- Job: one half of a conical cover round a robot's swing stop. It must come off sideways with the robot in place.
- Datum: swing axis, heights from the underside of the foot.
- Below: the foot's flat top at 105 mm, free out to 420 mm radius.
- Above: the column's rim turns at 345 mm and must not touch.
- Inside: a fixed post reaches 362 mm radius up to 316 mm high, then 356 mm radius up to 332 mm.
- Fixing: two brackets, 3° in from each end of the half circle. Their faces lean through 406 mm radius at 140 mm height and 373 mm at 290 mm, with an M6 thread at each height.
- Load: knocks and wash-down only.
- 600 a year, two per robot.

The bracket faces fix the lean, 12.6°. The sheet's middle runs from 415 mm radius at 106 mm height to 363 mm at 338 mm. That leaves just under 1 mm over the foot and about 7 mm under the turning column, and still clears the post by about 4 mm at its tightest.

It carries no load, so 2 mm DC01 is enough to keep its shape against a knock. The flat blank is laser-cut with its holes and then bent in small steps along the cone's straight lines, which needs no forming tool. Powder coating protects it.

Bending in steps is not exact. The four holes are therefore 7.5 mm for M6 screws, and each half stops 0.15° short at both ends, leaving a seam of about 2 mm. All screws go in from outside, so the half lifts straight off.

The model, in OpenSCAD:

```openscad
// Base cone.

$fn = 96;
eps = 0.01;

CONE = [415, 363, 106, 338, 2];  // radius below and above, heights, sheet
CONE_LEAN = atan2(CONE[0] - CONE[1], CONE[3] - CONE[2]);
SEAM_GAP = 0.15;
STAY_TURN = 3;
CONE_SCREW_Z = [140, 290];
CONE_SCREW_D = 7.5;

below = CONE[0];
above = CONE[1];
low = CONE[2];
high = CONE[3];
sheet = CONE[4];

CONE_OUT = [cos(CONE_LEAN), 0, sin(CONE_LEAN)];

// A point of the side view that stands off the middle of the cone's sheet.
function on_cone(z, off) = [below - (z - low) * tan(CONE_LEAN), 0, z] + CONE_OUT * off;

// The section of the sheet, its middle running from below to above.
module sheet_section() {
    translate([below, low])
        rotate(CONE_LEAN)
            translate([-sheet / 2, 0])
                square([sheet, norm([below - above, high - low])]);
}

module cone_holes() {
    depth = sheet + 1;
    for (turn = [STAY_TURN, 180 - STAY_TURN], z = CONE_SCREW_Z)
        rotate([0, 0, turn])
            translate(on_cone(z, sheet / 2))
                rotate([0, 90 - CONE_LEAN, 0])
                    translate([0, 0, -depth])
                        cylinder(d = CONE_SCREW_D, h = depth + eps);
}

difference() {
    rotate([0, 0, SEAM_GAP])
        rotate_extrude(angle = 180 - 2 * SEAM_GAP, $fn = 720)
            sheet_section();
    cone_holes();
}
```
